A folding quadcopter arm needs a spring that clicks it open and shut: it must resist the motor's 1.5 mN·m reaction, yet let go under 2 N from a finger 22 mm from the fold axis. The spring sits in a round cap 12.7 mm across inside, hung from two hexagonal sockets, 1.16 mm across flats and 1.4 mm deep, at 5.1 mm radius and at 45° and 225° to the open arm, with their mouths 1.35 mm above the arm's flat top. That top turns by 118° beneath it and has notches 0.4 mm deep with 35° flanks at 5.65 mm radius, which stop 2° short of 135° and 315° at each end of the travel, so that the spring bears on one flank and draws the arm to its stop; a 5.5 mm circle round the axis is taken, the arm has to be held down as well, and 400,000 springs are wanted a year.

With 1.35 mm of height there is hardly room for a coil spring, so the spring is a flat ring, moulded in acetal because it flexes repeatedly and slides well on the arm.

The ring is 12.2 mm across, 0.8 mm thick and 0.9 mm wide. Two 1.2 mm pegs press into the sockets. Bending is greatest beside them, so two flats in the bore widen the ring there to 2 mm.

The bumps sit midway between the pegs and are 0.65 mm high. That bends the ring by 0.2 mm in a notch and 0.4 mm outside it. At an estimated 4.5 N/mm for each bump, the arm is held down with 1.8 N at rest. The round bumps reach the top of the flanks with the ring bent by 0.31 mm, so the arm lets go at 2.8 N × 5.65 mm × tan 46° = 16 mN·m, counting friction of 0.2, which is about 0.7 N at the finger.

Small errors in height change this force a good deal, so the bumps are to be tuned on the first mouldings.

CAD program (FreeCAD, mm):

```python
"""Detent disc."""

import math
import FreeCAD as App
import Part
from FreeCAD import Vector

DRAFT = 1.0  # degrees, on the ring, inside and out
FINE_DRAFT = 0.6  # degrees, on the collars under the pegs
DETENT_IN, DETENT_OUT, DETENT_T = 5.2, 6.1, 0.8
DETENT_FLAT, DETENT_BLEND = 4.1, 3  # two flats in the bore widen the ring toward its pegs, where it is bent hardest
DETENT_R = (DETENT_IN + DETENT_OUT) / 2
PEG_AT = 45
PEG_OUT = 5.1
PEG_D = 1.2
PEG_L = 1.3
PEG_COLLAR = 0.3
BUMP_AT, BUMP_R, BUMP_H, BUMP_L = PEG_AT + 90, 0.5, 0.65, 0.8

ORIGIN, Z_AXIS = Vector(0, 0, 0), Vector(0, 0, 1)


def lean(height, angle=DRAFT):
    """How far a face with that draft leans over a height."""
    return abs(height) * math.tan(math.radians(angle))


def post(radius, z0, z1, angle=FINE_DRAFT):
    """A round post that has its radius at z0 and narrows toward z1."""
    return Part.makeCone(radius, radius - lean(z1 - z0, angle), z1 - z0, Vector(0, 0, z0))


def bore_wire(z, grow):
    """The bore's outline at a height, grown outward all round."""
    radius, flat, blend = DETENT_IN + grow, DETENT_FLAT + grow, DETENT_BLEND + grow
    # centre of the blend between a flat and the round
    cx = DETENT_FLAT - DETENT_BLEND
    angle = math.acos(cx / (DETENT_IN - DETENT_BLEND))
    cy = (DETENT_IN - DETENT_BLEND) * math.sin(angle)
    x, y = radius * math.cos(angle), radius * math.sin(angle)
    mx, my = cx + blend * math.cos(angle / 2), cy + blend * math.sin(angle / 2)
    half = [
        Part.LineSegment(Vector(flat, -cy, z), Vector(flat, cy, z)).toShape(),
        Part.Arc(Vector(flat, cy, z), Vector(mx, my, z), Vector(x, y, z)).toShape(),
        Part.Arc(Vector(x, y, z), Vector(0, radius, z), Vector(-x, y, z)).toShape(),
        Part.Arc(Vector(-x, y, z), Vector(-mx, my, z), Vector(-flat, cy, z)).toShape(),
    ]
    wire = Part.Wire(half + [edge.rotated(ORIGIN, Z_AXIS, 180) for edge in half])
    return wire.rotated(ORIGIN, Z_AXIS, PEG_AT)


def polar_pair(shape, radius, angle):
    """Two copies of a shape, opposite each other about z."""
    moved = shape.translated(Vector(radius, 0, 0))
    return [moved.rotated(ORIGIN, Z_AXIS, a) for a in (angle, angle + 180)]


def make_detent():
    """A flat spring ring, pressed into each cap by two pegs and drawn unbent. Its two bumps hold the arm down,
    and leave their notches under about 0.7 N at 22 mm from the fold axis. z = 0 is the ring's underside, 0.25 mm above the arm's top; x runs along the open arm"""
    top = DETENT_T + PEG_COLLAR + PEG_L
    bore = Part.makeLoft([bore_wire(0, 0), bore_wire(DETENT_T, lean(DETENT_T))], True, True)
    disc = Part.makeCone(DETENT_OUT, DETENT_OUT - lean(DETENT_T), DETENT_T).cut(bore)

    x, side = -BUMP_L / 2, BUMP_R - BUMP_H
    outline = Part.Wire([
        Part.makePolygon([Vector(x, BUMP_R, side), Vector(x, BUMP_R, 0),
                          Vector(x, -BUMP_R, 0), Vector(x, -BUMP_R, side)]),
        Part.Arc(Vector(x, -BUMP_R, side), Vector(x, 0, -BUMP_H), Vector(x, BUMP_R, side)).toShape(),
    ])
    bump = Part.Face(outline).extrude(Vector(BUMP_L, 0, 0))

    collar = post(PEG_D / 2 + 0.17, DETENT_T, DETENT_T + PEG_COLLAR)
    shank = Part.makeCylinder(PEG_D / 2, top - 0.2 - DETENT_T, Vector(0, 0, DETENT_T))
    tip = Part.makeCone(PEG_D / 2, PEG_D / 2 - 0.2, 0.2, Vector(0, 0, top - 0.2))
    peg = collar.multiFuse([shank, tip])

    return disc.multiFuse(polar_pair(bump, DETENT_R, BUMP_AT) + polar_pair(peg, PEG_OUT, PEG_AT)).removeSplitter()


result = make_detent()
Part.show(result)
```
